Design the soft seal of a swinging vane; it must hold air on either side and drag little.
- Datum: middle of the chamber, z rearward.
- Chamber: 21 bore, end walls at z ±7, corner radius 0.8. Each end wall has an 8 mm shaft hole, chamfered to 8.6 at the wall's face. At z 2 two housings meet, and the bore opens there to radius 10.8, tapering back over 1 mm each way.
- Carrier: nylon blade 4 thick, to radius 8.8, z ±5.3, on a 10 mm hub, z ±6, with 7.7 necks beyond. Other lips run on the hub, so it stays bare.
- No air may reach the shaft round the hub's ends.
- Motion: 180°, three cycles a second, greased. At 3.5 bar the air gives only 209 N mm to start.
- Load: 8 bar from either side; the vane's faces, 2.7 from its centre plane, land on cushions with 1.5 N m.
- 5,000 a year at 0 to 60 °C.

Low starting torque rules out a solid block of rubber squeezed against the walls. Two thin lips do the work instead, one for each direction. Each is 0.4 thick, undercut and bent only 0.2 on the metal; the air presses it home. They run unbroken along one end wall, across the bore and back along the other, and follow the bore's widening at the seam.

TPU of 75 Shore A is moulded straight over the blade. The skin closes round it, about 0.7 thick on the faces that land, so shape as well as bond holds it.

A ring at each end of the hub reaches 0.18 past the end wall, 15% of its 1.18 mm height, and shuts off the shaft. Its tip is only 0.2 wide. Its outside leans in by 0.1, so that it swells flush with the hub once squeezed. The tool closes on the bare hub between the rings.

The part in FreeCAD (millimetres):

```python
"""Vane seal."""

import math

import FreeCAD as App
import Part
from FreeCAD import Vector

FRONT_L = 12
BORE_D = 21
CHAMBER_L = 14
CHAMBER_R = 0.8  # corner between bore and end wall
FLARE, FLARE_L = 0.3, 1  # both mouths of the bore open at 17 degrees to lead the lips in; the lips follow this outline
FRONT_WALL = 5
CHAMBER_MID = FRONT_WALL + CHAMBER_L / 2
PILOT_L = 2
JOINT_Z = FRONT_L + PILOT_L
SEAM_Z = JOINT_Z - CHAMBER_MID
SKIN = 0.7
DRAFT = 0.6
SLOPE = math.tan(math.radians(DRAFT))
CORNER_R = 0.5  # of the moulded cores
SQUEEZE = 0.2  # on metal
LIP_T, LIP_L = 0.4, 1
HEEL_GAP = 0.3  # from the running face to the land between two lips
NOTCH_GAP, BACK_GAP = 0.6, 1.1  # from the running face to both sides of the undercut behind a lip
LIP_UNDERCUT = 0.6
HUB_D, HUB_L = 10, 12  # bare and polished: the divider's lips run on it
NECK_D = 7.7
RING_SQUEEZE = 0.18  # of the ring at each end of the hub, 15% of its height
RING_TIP, RING_HEEL = 0.2, 0.5  # width of its tip, and its gap to the wall at the neck
RING_LEAN = 0.1  # its outside leans in, and swells flush with the hub once squeezed
BLADE_T, BLADE_L, BLADE_R = 4, 10.6, 8.8
BLADE_ROOT_R = 1.2
VANE_T = BLADE_T + 2 * SKIN
VANE_LIPS = 5  # from tip to tip
PAST = 1  # how far a cutting shape runs on beyond the piece


def turned(points):
    """A solid of revolution about Z, from the corners of its half section."""
    corners = [Vector(r, 0, z) for r, z in points]
    face = Part.Face(Part.makePolygon(corners + corners[:1]))
    return face.revolve(Vector(0, 0, 0), Vector(0, 0, 1), 360)


def hub_r(z):
    """The hub is drafted one way only, so that no parting line crosses it."""
    return HUB_D / 2 + z * SLOPE


def blade_outline(z):
    """The drafted blade's outline at height z, closed at the middle of the hub."""
    shrink = (BLADE_L / 2 - z) * SLOPE
    side, end_r = BLADE_T / 2 - shrink, BLADE_R - shrink
    root_r, corner_r = BLADE_ROOT_R + shrink, CORNER_R - shrink
    root_x, corner_x = side + root_r, side - corner_r
    root_y = -math.sqrt((hub_r(z) + root_r) ** 2 - root_x**2)
    corner_y = -math.sqrt((end_r - corner_r) ** 2 - corner_x**2)
    root_angle = math.atan2(-root_y, -root_x)
    corner_angle = math.atan2(corner_y, corner_x)

    right = []
    for angle in (root_angle, (root_angle + math.pi) / 2, math.pi):
        right.append(Vector(root_x + root_r * math.cos(angle), root_y + root_r * math.sin(angle), z))
    for angle in (0, corner_angle / 2, corner_angle):
        right.append(Vector(corner_x + corner_r * math.cos(angle), corner_y + corner_r * math.sin(angle), z))
    left = [Vector(-p.x, p.y, p.z) for p in right]
    middle = Vector(0, 0, z)

    curves = [
        Part.LineSegment(middle, right[0]),
        Part.Arc(right[0], right[1], right[2]),
        Part.LineSegment(right[2], right[3]),
        Part.Arc(right[3], right[4], right[5]),
        Part.Arc(right[5], Vector(0, -end_r, z), left[5]),
        Part.Arc(left[5], left[4], left[3]),
        Part.LineSegment(left[3], left[2]),
        Part.Arc(left[2], left[1], left[0]),
        Part.LineSegment(left[0], middle),
    ]
    return Part.Wire([curve.toShape() for curve in curves])


def chamber_section(across, over):
    """The chamber's outline on the +Y side, at x = across, grown by over."""
    end = CHAMBER_L / 2 + over
    tip, crest = (math.sqrt((BORE_D / 2 + over + flare) ** 2 - across**2) for flare in (0, FLARE))
    r = CHAMBER_R + over
    bow = r * (1 - math.sqrt(0.5))

    def at(y, z):
        return Vector(across, y, z)

    curves = [
        Part.LineSegment(at(0, -end), at(tip - r, -end)),
        Part.Arc(at(tip - r, -end), at(tip - bow, bow - end), at(tip, r - end)),
        Part.LineSegment(at(tip, r - end), at(tip, SEAM_Z - FLARE_L)),
        Part.LineSegment(at(tip, SEAM_Z - FLARE_L), at(crest, SEAM_Z)),
        Part.LineSegment(at(crest, SEAM_Z), at(tip, SEAM_Z + FLARE_L)),
        Part.LineSegment(at(tip, SEAM_Z + FLARE_L), at(tip, end - r)),
        Part.Arc(at(tip, end - r), at(tip - bow, end - bow), at(tip - r, end)),
        Part.LineSegment(at(tip - r, end), at(0, end)),
        Part.LineSegment(at(0, end), at(0, -end)),
    ]
    return Part.Wire([curve.toShape() for curve in curves])


def chamber_slab(rows):
    """A solid through the chamber's outlines at (across, over)."""
    return Part.makeLoft([chamber_section(*row) for row in rows], True, True)


def both_sides(rows):
    return [(-across, over) for across, over in reversed(rows)] + rows


def ring_outside(side):
    """Foot and tip of the ring at one end of the hub."""
    return (hub_r(side * HUB_L / 2), side * HUB_L / 2), (hub_r(side * CHAMBER_L / 2) - RING_LEAN, side * (CHAMBER_L / 2 + RING_SQUEEZE))


def ring(side):
    """It keeps the air from the shaft, and from passing round the end of the hub."""
    foot, (tip_r, tip_z) = ring_outside(side)
    return turned([(NECK_D / 2, side * HUB_L / 2), foot, (tip_r, tip_z), (tip_r - RING_TIP, tip_z), (NECK_D / 2, side * (CHAMBER_L / 2 - RING_HEEL))])


tip, wall = VANE_LIPS / 2, CHAMBER_L / 2
lips = chamber_slab(both_sides([(tip - LIP_L, -HEEL_GAP), (tip, SQUEEZE)]))
undercuts = [chamber_slab([(side * (tip - LIP_UNDERCUT), -NOTCH_GAP), (side * tip, SQUEEZE - LIP_T)]) for side in (-1, 1)]
(front_foot, front_tip), (rear_foot, rear_tip) = ring_outside(-1), ring_outside(1)
hub = turned([(0, -wall - PAST), (front_tip[0], -wall - PAST), front_tip, front_foot, rear_foot, rear_tip, (rear_tip[0], wall + PAST), (0, wall + PAST)])
blade = Part.makeLoft([blade_outline(-BLADE_L / 2), blade_outline(BLADE_L / 2)], True, True)
rings = [ring(-1), ring(1)]

for undercut in undercuts:
    lips = lips.cut(undercut)
lips = lips.rotated(Vector(0, 0, 0), Vector(0, 0, 1), 180)

# the skin closes round the blade and leaves the hub bare
skin_h = wall - BACK_GAP
skin = Part.makeBox(VANE_T, BORE_D, 2 * skin_h, Vector(-VANE_T / 2, -BORE_D, -skin_h))
skin = skin.common(Part.makeCylinder(BORE_D / 2 - BACK_GAP, CHAMBER_L, Vector(0, 0, -wall)))

seal = lips.fuse(skin).removeSplitter()
seal = seal.cut(hub)
seal = seal.cut(blade)
seal = seal.multiFuse(rings)

result = seal.removeSplitter()
Part.show(result)
```
